- Ends the downward step of a mini stepper softly, between a damper's cover and the eye on its rod.
- Datum: the point of the eye nearest the cover.
- The eye is a steel tube, 26 mm across, set crosswise on the end of a 9.94 mm rod, with a weld round the joint.
- The fork that holds the eye has its cheeks 21 mm apart.
- The cover's flat face is a ring from 11 to 18 mm across.
- Under 1,575 N the cover must come to rest 7 mm from the datum, after 1 to 2 mm of give.
- It lands up to once every two seconds, with a film of oil about.
- Two per stepper, 200,000 a year.

Oil and repeated blows call for a tough, oil-proof rubber: NBR of 90 Shore A, compression-moulded. The cover's flat ring has about 160 mm², so the pressure there is near 10 MPa.

The bumper is 8.5 mm long between eye and cover. It should give 1.5 mm and so stop the cover at 7 mm; that give is an estimate and needs a test.

A 9.3 mm bore grips the 9.94 mm rod, so no fastener is needed. At the eye's end the bore widens to 14.3 mm to clear the weld. The back is hollowed to the eye's 13 mm radius and reaches 4 mm up round it, which spreads the load and stops the bumper turning.

At 24 mm across it wouldn't fit between the cheeks, so two flats, 19 mm apart, leave 1 mm on each side.

CAD program (FreeCAD, mm):

```python
"""Bumper. Rubber of 90 Shore A on the rod, saddled on its eye and flat beside the fork's cheeks. The face that meets the cover lies on z = 0, and the datum, the eye's nearest point, at z = 8.5."""

import math

import FreeCAD as App
import Part
from FreeCAD import Vector

FORK_GAP = 21
EYE_D = 26
ROD_D = 9.9
BUMPER_D = 24
BUMPER_L = 8.5
GRIP = 0.6  # how much smaller the bore is than the rod before its chrome

bore, r = (ROD_D - GRIP) / 2, BUMPER_D / 2

eye = Part.makeCylinder(
    EYE_D / 2,
    2 * BUMPER_D,
    Vector(-BUMPER_D, 0, BUMPER_L + EYE_D / 2),
    Vector(1, 0, 0),
)

bottom = Part.makeLine(Vector(bore, 0, 0), Vector(r - 1, 0, 0))
rounding = Part.Arc(
    Vector(r - 1, 0, 0),
    Vector(r - 1 + math.sqrt(0.5), 0, 1 - math.sqrt(0.5)),
    Vector(r, 0, 1),
).toShape()
rest = Part.makePolygon([
    Vector(r, 0, 1),
    Vector(r, 0, BUMPER_L + 4),
    Vector(bore + 2.5, 0, BUMPER_L + 4),
    Vector(bore + 2.5, 0, BUMPER_L),
    Vector(bore, 0, BUMPER_L - 2.5),
    Vector(bore, 0, 0),
])
profile = Part.Face(Part.Wire([bottom, rounding] + rest.Edges))

width, depth, height = FORK_GAP - 2, BUMPER_D + 2, 2 * EYE_D
cheeks = Part.makeBox(
    width, depth, height, Vector(-width / 2, -depth / 2, -height / 2)
)

result = (
    profile.revolve(Vector(0, 0, 0), Vector(0, 0, 1), 360)
    .cut(eye)
    .common(cheeks)
)
Part.show(result)
```
